An ultrasonic probe hangs on two rods under a sprung slide, on the front of a head plate. The part is the rest on which the slide lands, and it anchors the spring's post. Zero is the middle of the plate's lower rear edge.

- Plate: 11 mm thick, 84 mm wide, with M3 clearance holes 3 mm up and 31 mm either side. Its front is taken up by the slide's rail.
- The slide's foot rests level with the plate's lower edge.
- Rods: 7.94 mm, upright, 19 mm forward and 13 mm either side. They move 8 mm and must not touch.
- Post: an M4 stud, 19 mm forward and 21.5 mm to one side. Its spring pulls it up with 13.5 N at most. It also stops the slide after 8 mm; the servo that presses the head down, stalled at 10 N m on a lever of 56 mm, then pulls it up with about 180 N.
- Behind the plate, other parts begin 9.5 mm up.
- The rods must go in from the front. Five a year.

The plate's front is occupied, so the part hooks under its lower edge and holds on behind it, by two screws that come through the plate from the front. It is a tee on its side, milled from one piece of 6061-T6: a 6 mm shelf and a back 10 mm thick and 70 mm wide, which runs on 11 mm below the shelf. The plate sits in the corner between them, which sets the shelf's top level with its lower edge.

The shelf reaches 26 mm forward. Two 9 mm slots, open at the front, let the rods in sideways and clear them by 0.5 mm. The M4 thread for the post goes through the full 6 mm, with 2 mm of metal left beside the nearer slot. The shelf is therefore wider on that side, 28 mm against 22.

The back stops 8 mm up, 1.5 mm below its neighbours. The M3 threads run through its 10 mm. At the stop's 180 N, the strip between the slot and the shelf's side, 10.5 mm wide and 6 mm thick, bends over the 8 mm from the post to the plate's front: 1440 N mm on 63 mm³, or 23 MPa. 6061-T6 yields at about 275 MPa, so stress decides nothing here.

CAD program (CadQuery, mm):

```python
"""Rod shelf."""

import cadquery as cq

GUIDE_X = -244
CARRIAGE_H = 13
YOKE_X = GUIDE_X - CARRIAGE_H
YOKE_T = 8
SPACER_L = 17
HEAD_X = YOKE_X - YOKE_T - SPACER_L
SHELF_T, SHELF_W, SHELF_L, SHELF_BACK, SHELF_BACK_Z = 6, 70, 26, 10, (-17, 8)
SHELF_Y, SHELF_SCREWS = (-22, 28), [(-31, 3), (31, 3)]
ROD_X = -301
ROD_Y = (-13, 13)
ROD_SLOT = 9
SPRING_Y = 21.5

rod_x = ROD_X - HEAD_X
slot_length = 2 * (rod_x + SHELF_L) + ROD_SLOT

back = cq.Workplane("XY", origin=(0, 0, SHELF_BACK_Z[0])).box(
    SHELF_BACK, SHELF_W, SHELF_BACK_Z[1] - SHELF_BACK_Z[0], centered=(False, True, False)
)

shelf = (
    cq.Workplane("XY", origin=(-SHELF_L, SHELF_Y[0], -SHELF_T))
    .box(SHELF_L, SHELF_Y[1] - SHELF_Y[0], SHELF_T, centered=False)
    .union(back)
)

# Rod slots, open at the front edge
shelf = shelf.cut(
    cq.Workplane("XY")
    .pushPoints([(-SHELF_L, y) for y in ROD_Y])
    .slot2D(slot_length, ROD_SLOT)
    .extrude(-SHELF_T)
)

# Spring hole
shelf = shelf.cut(
    cq.Workplane("XY").center(rod_x, SPRING_Y).circle(4 / 2).extrude(-SHELF_T)
)

# Screw holes through the back
shelf = shelf.cut(
    cq.Workplane("YZ").pushPoints(SHELF_SCREWS).circle(3 / 2).extrude(SHELF_BACK)
)

result = shelf
```
